A 5 x 5 mm piezo stack needs a piece bonded to each end, to pass up to 250 N in and out of the ceramic and keep it centred; that makes 600 pieces a year, all alike. One end stands on a flat aluminium wall, and the other is pressed by a steel dome of 20 mm radius. The stack lies in a channel 10 mm wide whose corners at the end walls are rounded to R2.25; from the stack's axis there is 3.6 mm of room above and 3.6 mm below, with wires passing under that, and 3.2 mm along the axis at each end. The stack must sit within 0.15 mm of the channel's middle, because an off-centre push bends it.

The dome sets the material. At 250 N on R20 the contact pressure peaks near 1.1 GPa, so the cap is 420 stainless, milled, hardened, then ground on both bearing faces. The same cap serves the aluminium wall, where 250 N over 5.2 x 7 mm is only 7 MPa.

It is 3 mm thick, which lets the force spread from the dome's small contact to the whole 5 mm square of ceramic.

A flange 9.8 mm wide centres it in the 10 mm channel, with 0.1 mm of play on each side. That is an eighth of the 0.83 mm offset at which a 5 mm square column starts to see tension. The flange is 1 mm thick and sits on the stack's side, 2 mm away from the wall, so it misses the channel's round corners. The part that meets the wall is 5.2 mm wide and fits the 5.5 mm of flat between them.

CAD program (OpenSCAD, mm):

```openscad
// End cap. z runs along the stack's axis, from the ceramic at z = 0 outwards; up in the channel is y.

$fn = 96;

fold_y = 5;
cap_w = 5.2;
cap_h = 7;
cap_t = 3;
flange_t = 1;
cap_play = 0.1;  // the caps' flanges centre the stack in its room within this, an eighth of its kern
flange_w = 2 * (fold_y - cap_play);

module cap() {
    rotate([90, 0, 0])
        linear_extrude(height = cap_h, center = true)
            union() {
                translate([-flange_w / 2, 0]) square([flange_w, flange_t]);
                translate([-cap_w / 2, 0]) square([cap_w, cap_t]);
            }
}

cap();
```
